The rear of a press brake is closed by a welded frame of 40 mm square steel tube, and each of six equal openings in it, 622.6 mm wide and 757 mm high, needs a panel that stops hands but lets people see and air pass. The nearest driven part moves 345 mm behind the panel, which must also stand a knock from a passing trolley; 1800 panels are needed a year.

Solid sheet would hide the gauge, and clear plastic would scratch and could not be welded into the frame. I take 1.52 mm DC01, cut to the opening's full 622.6 x 757 mm so that its edges meet the tubes, and perforate it. As drawn it has no play, though, and will not go into a frame that welding has pulled in by even half a millimetre. Before it is made, it must be drawn 2 mm smaller each way, 620.6 x 755 mm; the welds bridge the 1 mm that this leaves on each side.

All holes are one cross, 24 mm over its arms and 8 mm wide, so a punch press makes the whole pattern with a single tool; at 334 holes a panel and 1800 panels a year that tool pays. The rows are staggered, with holes every 50 mm in a row and the next row 25 mm on. That leaves broad strips of steel between the crosses.

The largest round thing that passes a cross is 8 x 1.41 = 11.3 mm thick. A fingertip may enter, but it stays far from anything driven at 345 mm. The holes open 334 x 320 mm2, about 23 % of the panel. A plain border of at least 16 mm, or 15.5 mm on the smaller panel, is left for welding, and powder coating follows.

CAD program (CadQuery, mm):

```python
"""Guard panel."""

import cadquery as cq

SHEET = 1.52
INNER = 1350  # half the distance between the uprights
TUBE = 40
GUARD_Z = (100, 1734)
GUARD_SHIM_T = 4.76
GUARD_HALF = INNER - GUARD_SHIM_T
GUARD_POST_L = GUARD_Z[1] - GUARD_Z[0] - 2 * TUBE
BAY = (2 * GUARD_HALF - 5 * TUBE) / 4
PANEL_H = (GUARD_POST_L - TUBE) / 2
CROSS, CROSS_ARM, CROSS_PITCH = 24, 8, 50
GUARD_PANEL = (BAY, PANEL_H, 12, 15)


def make_panel(w, h, columns, rows):
    """A panel with staggered rows of crosses."""
    a, b = CROSS / 2, CROSS_ARM / 2
    points = [(a, -b), (a, b), (b, b), (b, a), (-b, a), (-b, b), (-a, b), (-a, -b), (-b, -b), (-b, -a), (b, -a), (b, -b)]
    cross = cq.Wire.makePolygon([cq.Vector(u, v, 0) for u, v in points], close=True)
    return (
        cq.Workplane("XY")
        .rect(w, h)
        .rarray(CROSS_PITCH, CROSS_PITCH, columns, rows)
        .eachpoint(lambda loc: cross.moved(loc), True)
        .rarray(CROSS_PITCH, CROSS_PITCH, columns - 1, rows - 1)
        .eachpoint(lambda loc: cross.moved(loc), True)
        .extrude(SHEET)
    )


result = make_panel(*GUARD_PANEL)
```
